The gas balancer of a large handling robot sits in a round aluminium housing that is open at the back. Its rear face is a flat ring, 272 mm inside and 320 mm outside, and the 164 mm gas cylinder sticks out 47 mm behind it on the same axis. We want a cover that closes the opening against dust and spatter and looks finished. It swings gently with the balancer, carries no load beyond its own weight and an occasional knock, and comes off for inspection. Production is 12 a year, with no moulds.

With no load to carry and no mould allowed, a printed shell is the natural choice: PA12, sintered from powder and painted. It is tough enough for knocks and light to lift off.

The dome matches the housing's 320 mm diameter and is 85 mm deep, with 5 mm walls. Inside, 33 mm remain behind the cylinder. The rim turns into the flat back through a 55 mm radius, which leaves no corner to catch clothing and stiffens the shell.

Six M6 screws on a 296 mm circle meet the middle of the housing's ring. Nylon creeps under a tight screw, so each boss has a 9.3 mm hole, 8 mm long, for a metal sleeve that takes the clamping force. Above it, a 12 mm counterbore runs out through the rounded shoulder, so a long key reaches the screw from behind.

The model, in CadQuery:

```python
"""Balancer dome."""

import cadquery as cq

HEAD = {3: 5.5, 4: 7, 5: 8.5, 6: 10, 8: 13, 10: 16, 12: 18, 16: 24}

BALANCER_D = 320
DOME_BOLTS = {"circle": 296, "m": 6, "count": 6}
COVER_GRIP = 8


def limiter_d(m):
    return 1.25 * m + 1.5


def pins(bolts, d, z0, z1):
    return (
        cq.Workplane("XY", origin=(0, 0, z0))
        .polarArray(bolts["circle"] / 2, 180 / bolts["count"], 360, bolts["count"])
        .circle(d / 2)
        .extrude(z1 - z0)
    )


def hollow_cover(cover, room, bolts):
    """Takes the room out of a printed cover, leaving bosses that are counterbored down to a short grip."""
    head = HEAD[bolts["m"]]
    return (
        cover.cut(room.cut(pins(bolts, head + 2 * 2.8, -1, 199)))
        .cut(pins(bolts, limiter_d(bolts["m"]) + 0.3, 0, COVER_GRIP))
        .cut(pins(bolts, head + 2, COVER_GRIP, 200))
    )


r = BALANCER_D / 2
room = cq.Workplane("XY").circle(r - 5).extrude(80).faces(">Z").edges().fillet(50)
dome = cq.Workplane("XY").circle(r).extrude(85).faces(">Z").edges().fillet(55)

result = hollow_cover(dome, room, DOME_BOLTS)
```
